The height drive of a microscope stage needs a worm for a 24-tooth bronze wheel of module 1, 8 mm wide, with right-hand teeth of 20° pressure angle, at a centre distance of 19 mm; it must hold the stage when the motor is off. From the wheel's axis outward, the shaft passes a 17 mm hole in the vacuum wall from 28 to 40 mm, through which it is fitted from outside, then two ball bearings of 6 mm bore at 40 to 45 and 57 to 62 mm with a 6 mm O-ring between them at 51 mm, and a slip clutch of 5 mm bore that bears on the outer bearing from 62 mm; the motor's shaft begins at 76 mm. The clutch slips at 0.065 N m, which loads the worm with about 50 N along its axis, at up to 720 rpm; the O-ring parts the greased vacuum side from the air, and 80 are needed a year.

The centre distance leaves 14 mm for the worm's pitch diameter (2 × 19 − 24). Its tips are then at 16 mm and pass the 17 mm hole, so worm and bearings go in as one unit. One start gives a lead angle of 4.1° (1 in 14), less than the friction angle of greased steel on bronze, so the stage stays up without a brake.

The thread is 22 mm long. Chamfers of 2.5 mm run below its root at both ends and leave no feather edge.

An 8 mm shaft leads to the bearings and stops against the first. The journal of 5.99 mm pushes through both by hand and carries the O-ring. With its lead-in it ends at 61.8 mm, 0.2 mm inside the outer bearing, so the clutch presses on the bearing and not on the shaft. The 5 mm stem ends at 74 mm, 2 mm short of the motor's shaft.

The worm goes in stem first, through the O-ring. In its 9.2 mm groove the ring of 2 mm cord closes to about 5.2 mm, and a sharp journal end of 5.99 mm would cut it and let air into the vacuum. So a smooth cone of about 20° leads from the 5 mm stem up to the journal over 1.4 mm, with no step for the ring to catch on, and the stem's end has a chamfer of 0.5 mm; 3.4 mm of full journal stay in the outer bearing.

The journal is the weakest place: about 1.2 N m on 21 mm³ is 57 MPa, low for stainless steel 316.

The part in CadQuery (millimetres):

```python
"""Z worm."""

from math import pi, radians, tan
import cadquery as cq

PUSH_FIT = 0.01
CHAMBER_FRONT = -157
CASE_L = 143
STAGE_PLATE_T = 12
WALL_Y = CHAMBER_FRONT - CASE_L  # the inner face of the stage plate
WORMS = {"tilt": (1, 80, 14, 8), "z": (1, 24, 14, 8), "rotation": (0.5, 60, 9, 5)}  # module, teeth, worm's pitch diameter, wheel's width
WORM_CHAMFER = 2.5
PRESSURE_ANGLE = 20
Z_SCREW_Y = -272
Z_MOUNT_L = 54
WORM_STEM_D = 5  # fits the clutch's bore, as the motor's shaft does
Z_WORM_STEM_L = 12.2
SEAL_CONE_L = 1.4  # it opens the O-ring from the stem to the journal; turned smooth
LEAD_IN = 0.5  # the chamfer on the stem's end


def stepped(z0, *steps, edge):
    """A turned shape from z0 through steps of (diameter, up to z), with its far end chamfered by edge.
    A step's third number is the length of a cone from it to the next."""
    points, z = [(0, z0)], z0
    for d, to, *cone in steps:
        points, z = points + [(d / 2, z), (d / 2, to)], to + sum(cone)
    r, _ = points.pop()
    points += [(r, z - edge), (r - edge, z), (0, z)]
    return cq.Workplane("XZ").polyline(points).close().revolve(360, (0, 0, 0), (0, 1, 0))


def blunt_worm_ends(worm):
    """Chamfers to under the root, so that the thread runs out without a feather edge."""
    return worm.edges(cq.selectors.RadiusNthSelector(-1)).chamfer(WORM_CHAMFER)


def worm_thread(worm, name, length, middle=0):
    """Cuts the groove, which faces +x at the middle."""
    module, _, d, _ = WORMS[name]
    lead, slope = pi * module, tan(radians(PRESSURE_ANGLE))
    flank = [(d / 2 + h * module, lead / 4 + h * module * slope) for h in (-1.2, 1.2)]
    groove = cq.Workplane("XZ").polyline(flank + [(r, -z) for r, z in flank[::-1]]).close()
    turn = groove.sweep(cq.Wire.makeHelix(lead, lead, d / 2), isFrenet=True, combine=False, clean=False)
    turns = int(length / 2 / lead) + 2
    for k in range(-turns, turns):
        worm = worm.cut(turn.translate((0, 0, middle + k * lead)), clean=False)
    return worm


seat = Z_SCREW_Y - WALL_Y + STAGE_PLATE_T
tip = seat + Z_MOUNT_L - 20
worm = stepped(-11, (16, 11), (8, seat), (6 - PUSH_FIT, tip - Z_WORM_STEM_L - SEAL_CONE_L, SEAL_CONE_L), (WORM_STEM_D, tip), edge=LEAD_IN)
worm = blunt_worm_ends(worm)
worm = worm_thread(worm, "z", 22)

result = worm
```
